Eight identical round keys on the console pass a finger's press to switches deep behind the panel. Six are blue and two pale; one of the pale ones glows, lit from the board. That makes 16,000 a year.

Depths are measured from the fascia's face. Above each key, a sealed film forms a pillow with a flat ceiling 13.6 mm across, 0.2 mm proud of that face. The panel lies from 0.3 to 3 mm deep and has a 14.2 mm hole for the key. The nearest keys are 18.5 mm apart.

The switch has a 3.8 mm square head, its top 12.7 mm deep. The head is 3 mm long and stands on a wider round shoulder. It travels 0.3 mm at 2.6 N, and presses may reach 5 N, often off-centre. The key must stay on the switch while the board is fitted from behind, and must not come out through the panel.

With only 0.3 mm of travel, the key has to touch both film and switch without slack. Its top meets the pillow's ceiling, and a central stem reaches down to the switch's head.

The stem ends in a 3.76 mm square socket, which grips the 3.8 mm head, so the key rides in with the board. The socket is 2.6 mm deep and stops 0.4 mm short of the shoulder; the press therefore goes through the top of the head.

The top falls away by 0.4 mm from its centre to its edge, which leaves the film room to dip. A 13.6 mm skirt has 0.3 mm clearance in the panel's hole and limits tilting under an off-centre press. Behind the panel, a 16 mm flange keeps the key from coming out, with 0.5 mm free in front of it.

PC can be coloured blue or made opal for the lit key, from one injection mould. The stem is cored and the skirt 1.3 mm thick, which avoids a solid lump that would sink.

CAD program (FreeCAD, mm):

```python
"""Key. A plunger under a pillow of the film, crowned so that the pillow can give; its stem grips the switch's square head."""

import FreeCAD as App
import Part
from FreeCAD import Vector

FASCIA_T = 3
FILM_T = 0.3
KEY_D = 13.6
KEY_FLANGE = 1.2
KEY_UNDER = -FASCIA_T - 0.5
EMBOSS = 0.5
BOARD_Z = -20
TACT_H = 7.3


def turned(*points, rounds=()):
    """A solid of revolution about z through (r, z) points; rounds: (index, radius)."""
    section = Part.Face(Part.makePolygon([Vector(x, 0, z) for x, z in points + points[:1]]))
    solid = section.revolve(Vector(0, 0, 0), Vector(0, 0, 1), 360)
    for index, radius in rounds:
        x, z = points[index]
        rings = [e for e in solid.Edges if isinstance(e.Curve, Part.Circle)
                 and abs(e.Curve.Radius - x) < 1e-4 and abs(e.Curve.Center.z - z) < 1e-4]
        solid = solid.makeFillet(radius, rings)
    return solid


d = KEY_D

r, rim, top, low, seat = d / 2, d / 2 + KEY_FLANGE, EMBOSS - FILM_T, KEY_UNDER - KEY_FLANGE, BOARD_Z + TACT_H
key = turned((0, top), (2, top), (r - 0.1, top - 0.4), (r, KEY_UNDER), (rim, KEY_UNDER), (rim, low), (r - 1.2, low), (r - 1.35, top - 1.7),
             (3.35, top - 1.7), (3.2, seat - 2.6), (0, seat - 2.6), rounds=[(2, 0.5)])
key = key.cut(Part.makeBox(3.76, 3.76, 2.6, Vector(-3.76 / 2, -3.76 / 2, seat - 2.6)))
key = key.cut(Part.makeCone(1.7, 1.55, top - 1.7 - seat, Vector(0, 0, seat)))

result = key.removeSplitter()
Part.show(result)
```
